A robot's cables pass up through its swing axis, inside an oil-filled reducer. This part keeps oil and cables apart. It stands still in the base while the column turns round it.

Heights are from the base's reducer seat, up positive.
- Base: a 90 mm bore runs from 0 down to −42, where the cable room begins. No oil may get down there.
- Round the part: a fixed bore of 132 mm up to 68, then a turning gear with a 100 mm bore up to 164.
- Turning lip seal for a 90 mm shaft, from 188 to 200.
- The cables must leave above the turning casting, whose top is at 210.
- Bought guard bushes for a 76 mm bore line both ends.
- Motion: ±185° at 105°/s. Load: seal friction and the drag of twisting cables.
- 400 a year.

The seal and the guards set 90 mm outside and 76 inside, which leaves a wall of 7. Nothing loads it much, so S355 thick-walled tube, turned, is strong enough. But it is too soft for the lip, which wants 45 HRC or more and would wear a track in it. So the tube is hard-chromed from 180 up to its top, and then ground there to size with 0.05 of chrome left on. The outside is ground where it is pressed in and where the lip runs.

The lower 42 mm is 0.1 mm over size and sits tight in the base's bore. A press fit alone isn't a sure oil seal, so a groove 4 wide and 2.4 deep, 10 mm below the seat, takes an O-ring. A collar 98 mm across and 6 high stops the tube at the right height and passes inside the 132 mm bore.

Above the collar the tube is 90 mm up to 210, 5 mm clear of the turning gear. It ends at 218, which is 18 above the seal and 8 above the turning casting. Its square outside edges are broken by 1 mm, so they don't cut the O-ring as it goes on, or the guards. The groove's own edges would nick the ring if they were left sharp, and are broken by 0.15, give or take 0.05.

For the lip, 1 mm isn't enough. The lip comes down over the top end with the column, and 1 mm would leave that end 88 mm across, where a 90 mm seal wants about 85. So the top edge has a lead-in 2.5 deep and 7 long (20°), rounded into the ground face with a radius of 5. The full 90 mm still reaches 10 above the seal, and the end keeps a flat 3.5 wide for the guard. The turning gear would let the column come down 5 mm off centre, more than the lead-in catches. Two long M16 guide studs in the reducer therefore steer it through the base's 17.5 mm screw holes, 0.75 off at most. The upper guard goes in after the column is on, so that the lip needn't pass over it.

CAD program (CadQuery, mm):

```python
"""Cable tube. Z counts from the underside of the base, so the reducer seat, the brief's zero, is at 170."""

import cadquery as cq

LEAD_IN = 1
GROOVE_W = 4
GROOVE_DEPTH = 2.4
GROOVE_EDGE = 0.15
# The seal's lip comes down over the top end, and runs on hard chrome, which reaches from Z 350 to the top and is ground to size
LIP_LEAD_IN, LIP_BLEND = (2.5, 7), 5  # depth and length; the radius between lead-in and ground face
BASE_SEAT_Z = 170
BASE_TOP = 176
BASE_CEILING = 128
TUBE_D, TUBE_BORE, TUBE_TOP, TUBE_TIGHT, TUBE_RING_Z = 90, 76, 388, 0.1, 160
TUBE_PROFILE = [(TUBE_BORE / 2, BASE_CEILING), ((TUBE_D + TUBE_TIGHT) / 2, BASE_CEILING), ((TUBE_D + TUBE_TIGHT) / 2, BASE_SEAT_Z), (49, BASE_SEAT_Z), (49, BASE_TOP), (TUBE_D / 2, BASE_TOP), (TUBE_D / 2, TUBE_TOP - LIP_LEAD_IN[1]), (TUBE_D / 2 - LIP_LEAD_IN[0], TUBE_TOP), (TUBE_BORE / 2, TUBE_TOP)]

tube = cq.Workplane("XZ").polyline(TUBE_PROFILE).close().revolve(360, (0, 0, 0), (0, 1, 0))
tube = tube.faces("<Z").edges().chamfer(LEAD_IN)
tube = tube.edges("%CIRCLE").edges(cq.selectors.RadiusNthSelector(-1)).chamfer(LEAD_IN)
tube = tube.faces(">Z").edges(cq.selectors.RadiusNthSelector(0)).chamfer(LEAD_IN)

groove = (
    cq.Workplane("XY", origin=(0, 0, TUBE_RING_Z - GROOVE_W / 2))
    .circle(TUBE_D / 2 - GROOVE_DEPTH + 4)
    .circle(TUBE_D / 2 - GROOVE_DEPTH)
    .extrude(GROOVE_W)
)
tube = tube.cut(groove)
tube = (
    tube.edges("%CIRCLE")
    .filter(lambda e: abs(e.Center().z - TUBE_RING_Z) < GROOVE_W and e.radius() > TUBE_D / 2)
    .chamfer(GROOVE_EDGE)
)
tube = (
    tube.edges("%CIRCLE")
    .filter(lambda e: abs(e.Center().z - (TUBE_TOP - LIP_LEAD_IN[1])) < 0.5)
    .fillet(LIP_BLEND)
)

result = tube
```
